The load deck of a warehouse robot stands on four steel posts. This member joins the front and rear post on one side.

- Posts: 25 mm square steel tube, 450 mm apart between centres, their tops 174 mm above their feet.
- Datum: the post tops, midway between the posts. The member's upper face must be flush with them, because a thin plastic cover lies across both.
- The cover is held down by M4 screws 120 mm either side of the middle. Nothing may stand above the upper face, and there is no access from below.
- The deck bears on the posts, not on this member.
- Load: in a hard stop the deck, 24 mm above the post tops, pushes fore or aft with 320 N, shared by two such sides. Treat the posts' feet as hinges.
- Dry indoor use. 300 a year.

The member's real work is to keep two posts from leaning. Each side takes 160 N, so 80 N a post. With hinged feet, 80 N x (174 + 24) mm gives 15.8 N m at the rail's end.

I use the posts' own section, 25 x 25 x 2 mm S235 tube. Its faces lie flush with the posts' and it needs only a square saw cut at each end. The weld across the top must be ground flush, or its bead would lift the cover. With its rounded corners its section modulus is about 1,230 mm³, so the stress is about 13 MPa. A smaller tube would carry the load, but it would add a second stock size and a step at the joint.

The length is 450 - 25 = 425 mm, which fits between the posts' faces.

A 2 mm wall is too thin for a good M4 thread, and nobody can reach inside. So two countersunk seats in the upper wall, 120 mm each side of the middle, take blind rivet nuts that sit flush under the cover.

The part in build123d (millimetres):

```python
"""Frame long rail. It lies along z about its own middle; +x is up, and the upper face, level with the post tops, is at x = 12.5."""

from build123d import *

X, Y, Z = Vector(1, 0, 0), Vector(0, 1, 0), Vector(0, 0, 1)
CUT = Mode.SUBTRACT
POST_Y = 225
TUBE = 25
TUBE_WALL = 2
TOP_SCREW_Y, RIVET_NUT_D, RIVET_NUT_HEAD = 120, 6, 8


def on(point, way):
    """A place with its z along way."""
    way = Vector(way)
    return Plane(Vector(point), x_dir=Y.cross(way) if abs(way.X) > 0.5 else X, z_dir=way).location


def pm(v):
    return -v, v


def windows(centres, w, h, radius=0):
    """Like rectangles, with round corners if a radius is given."""
    with BuildSketch() as sketch:
        with Locations(list(centres)):
            if 2 * radius >= min(w, h):
                SlotOverall(max(w, h), min(w, h), rotation=90 * (h > w))
            elif radius:
                RectangleRounded(w, h, radius)
            else:
                Rectangle(w, h)
    return sketch.sketch


def rect(us, vs, radius=0):
    return windows([(sum(us) / 2, sum(vs) / 2)], abs(us[1] - us[0]), abs(vs[1] - vs[0]), radius)


def prism(axis, sketch, limits, mode=Mode.ADD):
    """Extrudes a sketch between two limits. Along X it is drawn in (y, z), along Y in (x, z), along Z in (x, y)."""
    low, high = sorted(limits)
    plane = Plane.YZ.offset(low) if axis == X else Plane.XZ.offset(-low) if axis == Y else Plane.XY.offset(low)
    extrude(plane * sketch, high - low, dir=axis, mode=mode)


LONG_RAIL_L = 2 * POST_Y - TUBE
length = LONG_RAIL_L
nuts = pm(TOP_SCREW_Y)

with BuildPart() as tube:
    prism(Z, rect(pm(TUBE / 2), pm(TUBE / 2), TUBE_WALL + 1), pm(length / 2))
    prism(Z, rect(pm(TUBE / 2 - TUBE_WALL), pm(TUBE / 2 - TUBE_WALL), 1), pm(length / 2), CUT)
    for z in nuts:
        with Locations(on((TUBE / 2, 0, z), X)):
            CounterSinkHole(RIVET_NUT_D / 2, RIVET_NUT_HEAD / 2, TUBE / 2, 90)

result = tube.part
```
